Inside a pallet truck's fork, a rod pushes on a rocker's pin to lift the load. The rod ends in a block, and one eye on either side of the block takes the pin.

- Block: 54 mm wide, 25 mm high, its end face 40 mm from the pin's axis, 50 mm long.
- Pin: 20 mm, in a bush of 23 mm outside diameter, 20 mm long in its seat, with a flange of 30 x 1.5 on the outer face, and a 4 mm oil hole halfway along the seat, on the side away from the rod.
- The rocker's plates stand 99 mm apart inside; leave about 1 mm a side.
- The fork's top plate is 18 mm above the pin's axis at rest, and 16.4 mm at the closest as the joint swings.
- Each eye pushes with 13.5 kN and never pulls.
- The joint swings at every lift and needs grease, from the side away from the rod.
- Yearly need: 1,200.

Between block and rocker plate there are 22.5 mm a side. A 20 mm thick eye and the bush's 1.5 mm flange leave 1 mm, and the bush then carries 13,500 / (20 x 20) = 34 MPa.

I laser-cut the eye from S355. Its head has a radius of 15 mm, which backs the whole flange and still clears the fork's top plate by 1.4 mm at the closest. That leaves only 3.5 mm round the bush. It is enough because the rod only pushes: the force goes from the pin straight into the shank, and the thin rim on the far side carries nothing.

The shank is 16 mm high, so it sees 42 MPa. It reaches 85 mm from the pin and overlaps the block by 45. The block stands 4.5 mm proud above and below, a ledge for the welds.

Opposite the shank, a 14 mm wide boss takes an M6 grease nipple, drilled through to the bush. The bush's seat is reamed after welding, in line with the other eye.

The part in CadQuery (millimetres):

```python
"""Rod eye."""

import cadquery as cq

LEAD_IN = 0.5  # chamfer at the mouths of bores that take a pin, a bush or a spigot
BUSH_D = 23
CLEVIS_H = 16
EYE_R = 15
EYE_T = 20
EYE_L = 85
NIPPLE_R = 20
NIPPLE_BOSS = 14


def lead_ins(part, *diameters):
    """Chamfers both mouths of the bores of these diameters."""
    return (
        part.edges("%CIRCLE")
        .filter(lambda e: any(abs(2 * e.radius() - d) < 0.01 for d in diameters))
        .chamfer(LEAD_IN)
    )


def eye_plate(r, length, nipple):
    """The seat of a bush, a shank along x, and a boss for a grease nipple at that angle."""
    shank = cq.Workplane("XY").box(length, CLEVIS_H, EYE_T, centered=(False, True, False))
    boss = (
        cq.Workplane("XY")
        .box(NIPPLE_R, NIPPLE_BOSS, EYE_T, centered=(False, True, False))
        .rotate((0, 0, 0), (0, 0, 1), nipple)
    )
    bush_bore = cq.Workplane("XY").circle(BUSH_D / 2).extrude(EYE_T)
    nipple_bore = (
        cq.Workplane("YZ", origin=(0, 0, EYE_T / 2))
        .circle(6 / 2)
        .extrude(NIPPLE_R)
        .rotate((0, 0, 0), (0, 0, 1), nipple)
    )

    plate = (
        cq.Workplane("XY")
        .circle(r)
        .extrude(EYE_T)
        .union(shank)
        .edges("|Z")
        .filter(lambda e: 0 < e.Center().x < r)
        .fillet(4)
        .union(boss)
        .cut(bush_bore)
    )
    return lead_ins(plate, BUSH_D).cut(nipple_bore)


def make_rod_eye():
    """Pushes close beside a rocker arm, so that the pin is little bent; greased from the side away from the rod."""
    return eye_plate(EYE_R, EYE_L, 180)


result = make_rod_eye()
```
